- Sheet for one tooth of a motor's stator. Twelve equal segments close into a ring, 60 outside and 36 bore; each segment is a stack 32 mm long.
- Rotor: ten poles, about 1.0 T peak at the bore, 3,000 rpm, so 250 Hz.
- Each tooth is wound before the ring is closed: 160 turns, 0.35 mm over the enamel, inside 0.25 mm insulating paper.
- At the middle of the back, 28.6 to 29.4 from the axis, an insulator's peg 1.9 wide enters each end of the stack. In one segment a 2 mm key reaches in to 28.8.
- Neighbouring segments must line up without a jig.
- Peak torque of the whole ring: 4.3 N m.
- 3.84 million a year.

Millions of equal sheets mean a stamping die, one segment a stroke, in 0.5 mm M400-50A. Its bonding varnish makes the stack solid without welds that would short the sheets.

- The tooth is 4.8 wide. It gathers 1.0 T x 9.4 mm x 0.74, which puts about 1.45 T in it, below saturation.
- The yoke carries half of that flux. It is about 3.5 deep beside the notch and 2.6 at the segment's edge, where that makes about 1.3 T.
- That leaves some 20 mm² on each side of the tooth for the coil; the enamelled wires fill about three quarters of it.
- The shoe is 7.2 wide and leaves slots of about 2.2 mm at the bore.
- A rib of R0.48 on one edge enters a groove of R0.5 on the next segment and lines the ring up.
- One notch in the back, 2.05 wide, serves both pegs and key, so all segments are alike.

CAD program (CadQuery, mm):

```python
"""Lamination."""

import math
import cadquery as cq

TEETH, STATOR_D, STATOR_BORE = 12, 60, 36
LAMINATION_T = 0.5
TOOTH_W, YOKE_Y, ROOT_Y, SHOE_W, SHOE_Y, SLOT_R = 4.8, 26.45, 18.9, 7.2, 18.3, 0.4
RIB_AT, RIB_R, NOTCH_W, NOTCH_Y = 28.7, 0.5, 2.05, 28.55  # the notch in the back takes the insulators' pegs, and in one segment the key


def polar(radius, angle):
    return radius * math.cos(math.radians(angle)), radius * math.sin(math.radians(angle))


HALF_SEGMENT = 180 / TEETH


def edge_x(y):
    """The segment's edge at height y."""
    return y * math.tan(math.radians(HALF_SEGMENT))


def lamination():
    """A T with a rib on one edge of its yoke, a groove in the other, and a notch in its back."""
    flank = [(edge_x(YOKE_Y), YOKE_Y), (TOOTH_W / 2, YOKE_Y), (TOOTH_W / 2, ROOT_Y), (SHOE_W / 2, SHOE_Y), (SHOE_W / 2, STATOR_BORE / 2 - 1)]
    corners = [polar(STATOR_D, 90 + HALF_SEGMENT), *[(-x, y) for x, y in flank], *flank[::-1], polar(STATOR_D, 90 - HALF_SEGMENT)]
    ring = cq.Workplane("XY").circle(STATOR_D / 2).circle(STATOR_BORE / 2).extrude(LAMINATION_T)
    rib = cq.Workplane("XY").moveTo(*polar(RIB_AT, 90 + HALF_SEGMENT)).circle(RIB_R - 0.02).extrude(LAMINATION_T)
    groove = cq.Workplane("XY").moveTo(*polar(RIB_AT, 90 - HALF_SEGMENT)).circle(RIB_R).extrude(LAMINATION_T)
    notch = (
        cq.Workplane("XY")
        .center(0, NOTCH_Y + NOTCH_W)
        .rect(NOTCH_W, 2 * NOTCH_W)
        .extrude(LAMINATION_T)
        .edges("|Z")
        .fillet(0.25)
    )
    return (
        cq.Workplane("XY")
        .polyline(corners)
        .close()
        .extrude(LAMINATION_T)
        .edges("|Z")
        .filter(lambda e: abs(abs(e.Center().x) - TOOTH_W / 2) < 1e-3)
        .fillet(SLOT_R)
        .intersect(ring)
        .union(rib)
        .cut(groove)
        .cut(notch)
    )


result = lamination()
```
